- Outer end of a drone's arm: carries the motor, houses and cools its controller.
- Datum: where motor axis (z, up) and arm axis (x, outward) cross.
- Motor on top at z = 11: foot 48 across, 20 mm pilot 0.6 deep, four M3 on a 30 mm circle, put in from inside the pod with O-rings under their heads, three phase wires in 3.5 mm soft sleeves at x = 16, y = 0 and ±9.
- Tube: 25 across, ending at x = -41, with a 3.1 hole underneath at x = -46 that fixes its angle. It must come off with hexagon keys.
- A soft wire seal, 25 by 4, sits at the tube's end, round the two 3 mm supply wires and the 2 mm signal lead that run from the board through the tube.
- Board: 54 across, three M2.5 screws at radius 22.5, top at z = 5.6, with a 4 mm heat pad above it to be squeezed to 3.4.
- A cover with a 1.5 mm O-ring round its 57.6 mm spigot closes the underside, held by the board's three screws.
- Nothing inward of x = -85.
- 38 N thrust, 0.8 N m. Rain. 1,600 a year.

A sealed cup, a heat sink and a tube clamp in one piece, 1,600 times a year, is a die casting. A380 fills the 2 mm deck and the side wall, and takes the controller's heat through the pad.

The cup is 63 across with 1.5° of draft outside and 2.5° inside. The deck's underside is at z = 9, so bosses 3.4 high set the pad's squeeze. Their M2.5 threads are blind, to keep the deck tight. At the rim a 60 mm step takes the O-ring.

A slide forms the socket, but its draft would not grip a tube, so it is bored to 25.05 over 40 mm. A 2 mm slit underneath and two M3 pinch screws at x = -70 and -56 close it. A third M3 thread at x = -46 takes a screw that enters the tube's hole and sets the angle. Where the socket meets the cup, 18.6 across round a 12 mm wireway, thrust gives 38 × 32 / 522 mm³ = 2.3 MPa.

Phase holes are 3.2, which squeezes the sleeves. Paint covers all but the fits.

The model, in OpenSCAD:

```openscad
/* Pod. */

$fn = 96;
eps = 0.01;

DIAGONAL = 740;
MOTOR_R = DIAGONAL / 2;
HINGE_R = 180;
CLEAR = 3.4;  // M3 clearance hole, ISO 273 medium
PITCH = 0.45;  // M2.5
BREAK = 0.5;  // lead-in chamfers and broken edges
SEAT_PLAY = 0.05;
TUBE_D = 25;
TUBE_L = 120;
TUBE_FROM = 29;
TUBE_HOLE_AT = 5;
BOND = 0.1;
WIRE_SEAL_T = 4;
LID_T = 1.5;

POD_D = 63;
POD_H = 22;
POD_DRAFT = 1.5;
POD_EDGE = 1;
DECK_T = 2;
POD_BORE = 58.6;
POD_CORE_DRAFT = 2.5;
GLAND_D = 60;
GLAND_H = 2.1;

SOCKET_D = 28;
SOCKET_FROM = -81;
SOCKET_TO = -38;
SOCKET_END_D = 18.6;
TUBE_STOP = HINGE_R + TUBE_FROM + TUBE_L - MOTOR_R;
POD_WIRE_D = 11;

LUG_X = [-70, -56];
LUG_Z = -16.5;
LUG_R = 3.8;
LUG_W = 11;
POD_SLIT = 2;
POD_SLIT_TO = -50;

LOCATOR_X = TUBE_STOP - TUBE_HOLE_AT;
LOCATOR_Z = -15;
LOCATOR_BOSS_D = 6;

PAD_GAP = 3.4;
ESC_SCREW_R = 22.5;
ESC_BOSS_D = 6;
ESC_THREAD = [3.6, 0.7];  // blind thread, and the drilled hole beyond it
ESC_TOP = POD_H / 2 - DECK_T - PAD_GAP;
ESC_SCREWS = [for (a = [0, 120, 240]) ESC_SCREW_R * [cos(a), sin(a)]];
PHASES = [for (y = [-9, 0, 9]) [16, y]];
PHASE_HOLE_D = 3.2;
FOOT_CIRCLE = 30;
PILOT_D = 20;
PILOT_H = 0.6;
MOTOR_SCREWS = [for (sx = [1, -1], sy = [1, -1]) [sx, sy] * FOOT_CIRCLE / sqrt(8)];

POD_RIM = -POD_H / 2 + LID_T;
CEILING = POD_H / 2 - DECK_T;

// The rounded upper edge of a drafted round piece, as (place along the axis, diameter).
function round_edge(a, d, draft, r = POD_EDGE, steps = 16) =
    let (centre = d / 2 - r * (1 - sin(draft)) / cos(draft))
    [for (i = [0:steps])
        let (t = draft + (90 - draft) * i / steps)
        [a - r + r * sin(t), 2 * (centre + r * cos(t))]];

// A round piece about Z; profile: (place along the axis, diameter) all round its half section.
module turned(profile) {
    rotate_extrude($fn = 192)
        polygon([for (p = profile) [p[1] / 2, p[0]]]);
}

// The same about X.
module turned_x(profile) {
    rotate([0, 90, 0]) turned(profile);
}

// What drill and tap take out below z = 0.
module blind_thread(size, depth, run_out) {
    translate([0, 0, -depth])
        cylinder(h = depth + eps, d = size);
    translate([0, 0, -depth - run_out])
        cylinder(h = depth + run_out, d = size - PITCH);
}

// Upright bosses that are so thick at start, and grow by their draft toward end.
module pegs(points, diameter, start, end, draft) {
    for (p = points)
        translate([p[0], p[1], start])
            cylinder(h = end - start, r1 = diameter / 2,
                     r2 = diameter / 2 + (end - start) * tan(draft));
}

// What the die's lower half forms inside the pod.
module pod_room() {
    top_d = POD_BORE - 2 * (CEILING - POD_RIM - GLAND_H) * tan(POD_CORE_DRAFT);
    difference() {
        turned(concat(
            [[POD_RIM - 1, 0],
             [POD_RIM - 1, GLAND_D],
             [POD_RIM + GLAND_H, GLAND_D],
             [POD_RIM + GLAND_H, POD_BORE]],
            round_edge(CEILING, top_d, POD_CORE_DRAFT),
            [[CEILING, 0]]
        ));
        pegs(ESC_SCREWS, ESC_BOSS_D, ESC_TOP, CEILING + eps, 5);
    }
}

// The core that forms the tube's socket with stock for boring, the wire seal's seat, and the way of the wires.
module pod_slide() {
    mouth = TUBE_D - 0.5;
    floor_x = TUBE_STOP + WIRE_SEAL_T;
    seat = mouth - 2 * (floor_x - SOCKET_FROM) * tan(1);
    turned_x([
        [SOCKET_FROM - 1, 0],
        [SOCKET_FROM - 1, mouth],
        [SOCKET_FROM, mouth],
        [floor_x, seat],
        [floor_x, seat - 4],
        [-POD_D / 2 - 0.5, POD_WIRE_D + 1],
        [-POD_BORE / 2 + 3, POD_WIRE_D],
        [-POD_BORE / 2 + 3, 0]
    ]);
}

// The tube's seat, with its lead-in chamfer.
module tube_bore() {
    bore = TUBE_D + SEAT_PLAY;
    turned_x([
        [SOCKET_FROM - eps, 0],
        [SOCKET_FROM - eps, bore + 2 * (BREAK + eps)],
        [SOCKET_FROM + BREAK, bore],
        [TUBE_STOP, bore],
        [TUBE_STOP, 0]
    ]);
}

module lug_profile() {
    flank = 7 * [cos(80), sin(80)];
    nose = [for (a = [190:4:350]) LUG_R * [cos(a), sin(a)]];
    end = nose[len(nose) - 1];
    polygon(concat(nose, [end + flank, [-end[0] - flank[0], end[1] + flank[1]]]));
}

module lugs() {
    intersection() {
        rotate([90, 0, 0])
            linear_extrude(2 * LUG_W, center = true)
                for (x = LUG_X)
                    translate([x, LUG_Z]) lug_profile();
        // drafted sides, LUG_W apart at the screws
        low = LUG_W / 2 - 10 * tan(1);
        high = LUG_W / 2 + 10 * tan(1);
        translate([SOCKET_FROM, 0, LUG_Z])
            rotate([90, 0, 90])
                linear_extrude(-SOCKET_FROM)
                    polygon([[-low, -10], [low, -10], [high, 10], [-high, 10]]);
    }
}

module pod_outside() {
    difference() {
        union() {
            turned(concat(
                [[POD_RIM, 0],
                 [POD_RIM, POD_D - 2 * POD_RIM * tan(-POD_DRAFT)],
                 [0, POD_D]],
                round_edge(POD_H / 2, POD_D - POD_H * tan(POD_DRAFT), POD_DRAFT),
                [[POD_H / 2, 0]]
            ));
            turned_x([
                [SOCKET_FROM, 0],
                [SOCKET_FROM, SOCKET_D],
                [SOCKET_TO, SOCKET_D],
                [-POD_D / 2 - 0.1, SOCKET_END_D],
                [-POD_BORE / 2, SOCKET_END_D],
                [-POD_BORE / 2, 0]
            ]);
            lugs();
            pegs([[LOCATOR_X, 0]], LOCATOR_BOSS_D, LOCATOR_Z, -TUBE_D / 2 + 2, 5);
        }
        translate([0, 0, POD_H / 2 - PILOT_H - 0.2])
            cylinder(h = PILOT_H + 0.2 + eps, r = PILOT_D / 2 + BOND);
    }
}

module pod() {
    difference() {
        pod_outside();
        pod_room();
        pod_slide();
        tube_bore();

        // locator
        translate([LOCATOR_X, 0, LOCATOR_Z - eps])
            cylinder(h = -LOCATOR_Z, d = 3);

        // clamping slit
        translate([0, 0, LUG_Z - LUG_R - 1])
            linear_extrude(-LUG_Z + LUG_R + 1)
                hull()
                    for (x = [SOCKET_FROM - POD_SLIT, POD_SLIT_TO])
                        translate([x, 0]) circle(d = POD_SLIT);

        // clamping screws: clearance on one side, thread on the other
        for (x = LUG_X)
            translate([x, 0, LUG_Z]) {
                rotate([90, 0, 0]) cylinder(h = LUG_W, d = CLEAR);
                rotate([-90, 0, 0]) cylinder(h = LUG_W, d = 3);
            }

        // motor screws and phase wires
        for (p = MOTOR_SCREWS)
            translate(p) cylinder(h = POD_H, d = CLEAR);
        for (p = PHASES)
            translate(p) cylinder(h = POD_H, d = PHASE_HOLE_D);

        for (p = ESC_SCREWS)
            translate([p[0], p[1], ESC_TOP])
                rotate([180, 0, 0])
                    blind_thread(2.5, ESC_THREAD[0], ESC_THREAD[1]);
    }
}

pod();
```
